In each pole of a 100 A breaker a sprung cradle is held by a latch. This part is that latch, and it must let go in three ways.

Datum: its pivot axis; x toward the bimetal, y up.

- Pivot: two blind sockets, 2.65 mm across; their mouths are 12.5 mm apart and their floors 17.1 mm.
- Cradle finger: 1.5 mm thick, central, tip at x -0.05. It presses down at y -19 with about 11 N. The bite should be 0.6 to 0.8 mm.
- Spring: 3 mm across, pushes toward +x at y 4.5 with 6 N, on a face at x -0.75.
- Bimetal: 11 mm wide, from x 4.75 to 6.25, hanging past y -32. It bends toward +x on overload and must take the latch along.
- Yoke: a short circuit magnetises two poles, 16 mm wide overall, at y -17 to -25, x 2.4 to 3.15. They must pull the latch over.
- Trip lever: 3 mm wide, central, tip at x -0.75, y -12 to -13. The spring holds the latch against it. When the other pole trips, it pushes about 1 mm toward +x and must free the finger.
- Below the pivot the room is 17.5 mm wide.
- 200,000 a year.

The yoke can only pull steel, and the finger would wear soft steel, so the latch is stamped from 1.5 mm DC01 and case hardened. Hardening makes the ledge durable while the part stays magnetic.

It hangs as a flat plate from two ears. Each ear is 2 x 1.5 mm, 2.5 mm across its corners, and rocks in the 2.65 mm socket with no separate pin. The plate is 12 mm wide between the socket mouths and 16.5 mm below, to cover both poles of the yoke.

The cradle's finger enters a window 3 mm wide and 4 mm high. Its lower edge, 19 mm below the pivot, is the ledge. With the plate's near face at x -0.75, the bite is 0.7 mm. The trip lever sets that place, bearing on the solid plate above the window. Its push of 1 mm there moves the ledge at least 1.5 mm, so the finger comes free.

At the bottom a 2.3 mm arm passes one edge of the bimetal and turns behind it, with 0.2 mm of play. A bending strip therefore draws the latch away, yet the latch can move to the yoke without waiting for the strip.

The part in OpenSCAD (millimetres):

```openscad
// Armature. Hangs by two ears; the cradle rests in its window, and its foot hooks behind the bimetal.
// The pivot axis, the brief's datum, stands here at x 17.25, y 44.

$fn = 96;

ROOM = 8.75;
NARROW = 6.25;
ROOF = 57.5;
LATCH = 1.5;
LATCH_X = 16.5;
LATCH_HALF = 8.25;
LATCH_LEDGE = 25;
LATCH_WINDOW = 4;
LATCH_FOOT = 13.5;
LATCH_GAP = 0.2;
LATCH_PIVOT = [LATCH_X + LATCH / 2, 44];
BIMETAL = 1.5;
BIMETAL_X = 22;
BIMETAL_WIDE = 11;
LATCH_SPRING_Y = 48.5;
eps = 0.01;

x = LATCH_PIVOT[0];
y = LATCH_PIVOT[1];
toe = BIMETAL_X + BIMETAL + LATCH_GAP;
side = -BIMETAL_WIDE / 2 - 0.45;

function arc(centre, r, from, to) =
    [for (i = [0 : $fn / 4]) let (a = from + (to - from) * i / ($fn / 4)) centre + r * [cos(a), sin(a)]];

// The section of the bent sheet; its inside radius is the sheet's thickness.
module section() {
    top = LATCH_SPRING_Y + 2;
    tip = toe + 1.6;
    bend = [x + 1.5 * LATCH, LATCH_FOOT + 1.5 * LATCH];
    polygon(concat(
        [[x - LATCH / 2, top]],
        arc(bend, 2 * LATCH, 180, 270),
        [[tip, LATCH_FOOT - LATCH / 2], [tip, LATCH_FOOT + LATCH / 2]],
        arc(bend, LATCH, 270, 180),
        [[x + LATCH / 2, top]]
    ));
}

// A section drawn in x and z, extruded along y.
module along_y(y0, y1) {
    translate([0, y1, 0]) rotate([90, 0, 0]) linear_extrude(y1 - y0) children();
}

module armature() {
    difference() {
        linear_extrude(2 * LATCH_HALF, center = true) section();

        // Notches that leave the ears
        for (m = [0, 1], span = [[y - 4, y - 1], [y + 1, ROOF]])
            mirror([0, 0, m])
                translate([x - 1, span[0], NARROW - 0.25])
                    cube([2, span[1] - span[0], ROOM - NARROW + 0.25]);

        // Window for the cradle
        translate([x, LATCH_LEDGE + LATCH_WINDOW / 2, 0])
            cube([LATCH + 2 * eps, LATCH_WINDOW, 3], center = true);

        // Room for the bimetal, in front of the hooked toe
        along_y(0, LATCH_FOOT + 2 * LATCH)
            polygon([[x - 1, side], [toe, side], [toe, 2], [toe + 3, 2], [toe + 3, ROOM], [x - 1, ROOM]]);
    }
}

armature();
```
